An action camera in a diving case, 150 g together, films from the deck of a slow beach robot. Design the foot between deck and camera.

Datum: the hole in the deck, 3.4 mm, deck 6 thick, with one M3 x 12 screw from below. The camera's hinge has two fingers about 3 mm thick with their centres 6.2 apart, rounded to 15 across, and an M5 hole. An M5 thumb screw goes through from one side into a dome nut, 8 across flats, on the other. The camera's middle is 34.5 from the hinge.

The user turns the camera on the deck and tilts it at the hinge, then clamps both. Tightening the thumb screw must take one hand only. The fingers need free way all round as they tilt. Expect salt spray, sun and sand between the fingers. One for the year's single machine.

The load is small: 1.5 N at 34.5 mm gives 0.05 N m at the hinge. The foot can be one solid PETG print, upright, with no metal but its insert.

Three fingers, 3 thick at 6.2 pitch, leave gaps of 3.2 for the camera's two. The hinge's axis is 17.5 above the deck and the round base 8 high, so the camera's fingers, 7.5 in radius, turn with 2 mm of room under them.

One outer finger is 3 mm thicker and has a hexagon pocket, 8.2 across and 3 deep. It holds the dome nut, so one hand tightens the thumb screw.

The base is 20 across. A 4 mm hole from below takes a heat-set M3 insert, 6 long. The hole is 7.4 deep so that the insert can sit 0.4 inside, and the foot's face, not the brass, grips the deck. With the screw slack, the foot turns on the deck for panning.

CAD program (CadQuery, mm):

```python
"""Camera foot."""

import cadquery as cq

CLEAR_M5 = 5.5
INSERT_D = 4
INSERT_L = 6
FOOT_D, FOOT_H, HINGE_H = 20, 8, 17.5
FINGER_T, FINGER_PITCH, FINGER_D = 3, 6.2, 15  # the standard action-camera hinge
HINGE_HALF = FINGER_PITCH + FINGER_T / 2
DOME_NUT_AF, NUT_POCKET = 8, 3  # the nut sits this deep in a hexagon, so that one hand tightens the thumb screw

NUT_SEAT = cq.Plane(origin=(-HINGE_HALF, 0, HINGE_H), xDir=(0, 0, 1), normal=(-1, 0, 0))

finger = (
    cq.Workplane("YZ")
    .moveTo(-FINGER_D / 2, 0)
    .lineTo(FINGER_D / 2, 0)
    .lineTo(FINGER_D / 2, HINGE_H)
    .threePointArc((0, HINGE_H + FINGER_D / 2), (-FINGER_D / 2, HINGE_H))
    .close()
    .moveTo(0, HINGE_H)
    .circle(CLEAR_M5 / 2)
    .extrude(FINGER_T / 2, both=True)
)

nut_pocket = (
    cq.Workplane(NUT_SEAT)
    .polygon(6, DOME_NUT_AF + 0.2, circumscribed=True)
    .extrude(NUT_POCKET)
)

insert_hole = cq.Workplane("XY").circle(INSERT_D / 2).extrude(INSERT_L + 1.4)

foot = cq.Workplane("XY").circle(FOOT_D / 2).extrude(FOOT_H)
for x in (FINGER_PITCH, 0, -FINGER_PITCH, -FINGER_PITCH - NUT_POCKET):
    foot = foot.union(finger.translate((x, 0, 0)))
foot = foot.cut(nut_pocket).cut(insert_hole)

result = foot
```
